- Sample liquid and 70% ethanol run through a floor slot onto a lift's motor and screw. This part rides on the lift and leads them away behind the drive.
- Datum: the lead screw's axis and the top of the lift's foot. "Behind" is toward the reader.
- Foot: 27 mm wide, from 14.5 mm in front to 7.5 mm behind; M3 threads at ±10 mm, 10 mm in front.
- Stem through this part: 14 mm wide, from 7.5 to 28.5 mm behind.
- Screw: 8 mm, up to 49 mm high. The lift's head begins at 60 mm.
- Drive to cover: ±35 mm wide, to 36.5 mm behind. Drain in the base: 53.5 to 63.5 mm behind.
- Rail 19.5 mm in front; a moving jaw 62.5 mm behind.
- Floor slot 20 mm wide, from 20.5 mm in front to 91 mm behind. At full lift the floor's underside is 9 mm up, and this part is the stop there, under 139 N.
- 300 a year.

Liquid has to be caught above the drive and released behind it. The tray is 76 mm wide, 3 mm past the drive on each side, and its open rear edge lies 56.5 mm behind the screw, over the drain and 6 mm short of the jaw. Its floor falls 2 mm toward that edge, and walls 8 mm high close the other three sides.

The front of the slot is not covered. The rail keeps the tray's front wall at 18.8 mm, 1.7 mm short of the slot's end, and what runs over that end goes down the rail to the motor. The floor's designer is therefore asked for a groove in the floor's top, 4 mm wide and 4 mm deep, 2 mm outside the slot's edge. It runs round the slot's front end and opens into both its sides 8 mm in front of the screw, where the tray lies below. Without this groove the tray can't keep that liquid off the motor.

A closed tube covers the screw. Its 10.5 mm bore clears the thread by 1.25 mm all round and its end by 2 mm. At 13.5 mm outside it passes the floor slot and stands 0.75 mm off the stem.

The stem's opening has 0.25 mm of clearance, sealed with silicone. Two 9 mm high pads over the foot meet the floor beside its slot: 139 N on 90 mm² is 1.5 MPa. The rim stays 1 mm lower, so it carries nothing.

Tray, tube and pads are vacuum cast in polyurethane as one piece, with no joints between them to leak. At 300 a year soft moulds suffice.

The part in OpenSCAD (millimetres):

```openscad
// Drip tray. z = 0 is the top of the lift's foot and +y points behind;
// the lead screw's axis is at y = -30.5, not at the origin.

$fn = 96;

FLOOR_Z = 187;
FLOOR_T = 8;
UNDER_FLOOR = FLOOR_Z - FLOOR_T;

STROKE = 64;
UNDERRUN = 1;
SCREW_Y = -30.5;
SCREW_L = 100;
MOTOR_Z = 54;
CARRIAGE_Z = 70;
CARRIAGE_H = 36;
CARRIAGE_W = 27;
STEM_W = 14;
STEM_FRONT = -23;
STEM_BACK = -2;
NUT_BORE = 10.5;
TRAY_Z = CARRIAGE_Z + CARRIAGE_H;
TRAY_X = 38;
TRAY_FRONT = -49.3;
TRAY_BACK = 26;
TRAY_T = 1.5;
TRAY_H = 8;
TRAY_PAD = 3.5;
TRAY_SCREWS = pair(10, -40.5);
CLEAR_M3 = 3.4;
room = MOTOR_Z + SCREW_L + UNDERRUN + 2 - TRAY_Z;
eps = 0.01;

function pair(x, y) = [[-x, y], [x, y]];

module plan() {
    hull() {
        for (p = pair(TRAY_X - TRAY_T, TRAY_FRONT + TRAY_T))
            translate(p) circle(r = TRAY_T);
        translate([-TRAY_X, TRAY_FRONT + TRAY_T])
            square([2 * TRAY_X, TRAY_BACK - TRAY_FRONT - TRAY_T]);
    }
}

// sloping floor, open at the back
module basin() {
    rotate([90, 0, 90])
        linear_extrude(2 * (TRAY_X - TRAY_T), center = true)
            polygon([
                [TRAY_FRONT + TRAY_T, TRAY_PAD],
                [TRAY_BACK, TRAY_T],
                [TRAY_BACK + eps, TRAY_T],
                [TRAY_BACK + eps, TRAY_H + eps],
                [TRAY_FRONT + TRAY_T, TRAY_H + eps]
            ]);
}

module tray() {
    difference() {
        union() {
            difference() {
                linear_extrude(TRAY_H) plan();
                basin();
            }
            // meet the floor at the top of the stroke
            for (p = pair(CARRIAGE_W / 2 - 1.5, SCREW_Y))
                translate([p[0] - 5 / 2, p[1] - 10 / 2, 0])
                    cube([5, 10, UNDER_FLOOR - STROKE - TRAY_Z]);
            for (p = TRAY_SCREWS)
                translate(p) cylinder(r = 3.5, h = TRAY_PAD);
            // covers the lead screw
            translate([0, SCREW_Y, 0])
                cylinder(r = NUT_BORE / 2 + TRAY_T, h = room + TRAY_T);
        }
        for (p = TRAY_SCREWS)
            translate([p[0], p[1], -eps])
                cylinder(d = CLEAR_M3, h = TRAY_PAD + 2 * eps);
        translate([0, SCREW_Y, -eps])
            cylinder(d = NUT_BORE, h = room + eps);
        translate([0, (STEM_FRONT + STEM_BACK) / 2, 0])
            cube([STEM_W + 0.5, STEM_BACK - STEM_FRONT + 0.5, 2 * TRAY_H], center = true);
    }
}

tray();
```
